A plastic cell frame in a water electrolyser is sealed to the metal plate on each of its faces by a seal lying in a groove 5 mm wide and 1.5 mm deep, with floor corners of 0.5 mm radius. The groove's middle line is a 138 mm circle with four loops, 21 mm wide, whose round ends are centred 84.85 mm from the middle on the diagonals; on one diagonal the loops open into the circle, on the other the circle closes them off, and the second face has the same groove a quarter turn round. The seal holds hydrogen at 10 bar and dilute potassium hydroxide at up to 80 °C, and must stay put when a groove faces down during stacking. Yearly need: 13,800.

The two grooves differ only by a quarter turn, so one seal serves both faces. EPDM suits hot alkali. A flat profile can be cut from press-cured sheet on a steel-rule die, which is quick at 13,800 a year and needs no rubber mould.

The sheet is 2 mm thick, so the 1.5 mm groove squeezes it by 25%. The band is 3 mm wide. Its 6 mm² section fills about 81% of the groove, and the rubber has room to spread sideways before the plate meets the frame.

A 3 mm band would lie loose in a 5 mm groove and fall out when turned over. Sixteen cross pips, 1.5 mm wide and 5.4 mm long, grip the walls by 0.2 mm a side and centre the band. Twelve sit round the circle and one at the end of each loop. Radii of 1 mm where loops meet the circle avoid sharp notches in the rubber.

CAD program (FreeCAD, mm):

```python
"""Cell gasket. As it lies in the anode face; a quarter turn fits it to the cathode face, and neither groove takes it the other way."""

import math
import FreeCAD as App
import Part
from FreeCAD import Vector

LIQUID_OFFSET = 60
GAS_OFFSET = 55
LIQUID_ANGLE = 45
INLET, OUTLET = (-LIQUID_OFFSET, -LIQUID_OFFSET), (LIQUID_OFFSET, LIQUID_OFFSET)
GAS_OUTLET, GAS_PLUGGED = (GAS_OFFSET, -GAS_OFFSET), (-GAS_OFFSET, GAS_OFFSET)
LIQUID_PORTS = [INLET, OUTLET]
GAS_PORTS = [GAS_OUTLET, GAS_PLUGGED]
PORTS = LIQUID_PORTS + GAS_PORTS
GASKET_W, GASKET_T = 3, 2  # press-cured sheet of 60 Shore A, within 0.1 of its thickness: squeezed 21 to 29%, or 18 to 31% where the groove's depth is 0.05 out as well
GROOVE_W = 5
GASKET_D = 138  # middle line
LOBE_W = 21  # middle line round a manifold
LOBE_R = 1
LOBE_SPAN = 2 * math.hypot(LIQUID_OFFSET, LIQUID_OFFSET)
PIPS = 12  # round the cell, and one more on each lobe: they centre the gasket and hold it in a groove that faces down
PIP_W = 1.5
PIP_GRIP = 0.2  # a side


def disc(diameter, angle):
    """A disc as thick as the gasket, with its seam at angle."""
    return Part.makeCylinder(diameter / 2, GASKET_T).rotated(Vector(0, 0, 0), Vector(0, 0, 1), angle)


def slot(span, width, angle, radius=0):
    """A round-ended bar as thick as the gasket, span between its end centres, lying along the ray at angle."""
    x0, x1, r = radius - span / 2, radius + span / 2, width / 2
    wire = Part.Wire([
        Part.LineSegment(Vector(x0, -r, 0), Vector(x1, -r, 0)).toShape(),
        Part.Arc(Vector(x1, -r, 0), Vector(x1 + r, 0, 0), Vector(x1, r, 0)).toShape(),
        Part.LineSegment(Vector(x1, r, 0), Vector(x0, r, 0)).toShape(),
        Part.Arc(Vector(x0, r, 0), Vector(x0 - r, 0, 0), Vector(x0, -r, 0)).toShape(),
    ])
    bar = Part.Face(wire).extrude(Vector(0, 0, GASKET_T))
    return bar.rotated(Vector(0, 0, 0), Vector(0, 0, 1), angle)


def gasket_track(width, open_angle):
    """A band round the cell and all four manifolds; the two on the diagonal at open_angle stay open to the cell."""
    outer = disc(GASKET_D + width, open_angle)
    shut = slot(LOBE_SPAN, LOBE_W - width, open_angle + 90).cut(outer)
    room = disc(GASKET_D - width, open_angle).fuse(slot(LOBE_SPAN, LOBE_W - width, open_angle))
    lobes = [slot(LOBE_SPAN, LOBE_W + width, angle) for angle in (open_angle, open_angle + 90)]
    track = outer.multiFuse(lobes).removeSplitter()
    track = track.cut(shut).cut(room.removeSplitter()).removeSplitter()
    # upright edges where the lobes meet the ring
    necks = [
        e for e in track.Edges
        if abs(e.CenterOfMass.z - GASKET_T / 2) < 1e-4
        and math.hypot(e.CenterOfMass.x, e.CenterOfMass.y) < LOBE_SPAN / 2
    ]
    return track.makeFillet(LOBE_R, necks)


track = gasket_track(GASKET_W, LIQUID_ANGLE)
pips = []
for radius, count, start in ((GASKET_D / 2, PIPS, 0), ((LOBE_SPAN + LOBE_W) / 2, len(PORTS), LIQUID_ANGLE)):
    for i in range(count):
        pips.append(slot(GROOVE_W + 2 * PIP_GRIP - PIP_W, PIP_W, start + i * 360 / count, radius))
gasket = track.multiFuse(pips).removeSplitter()

result = gasket
Part.show(result)
```
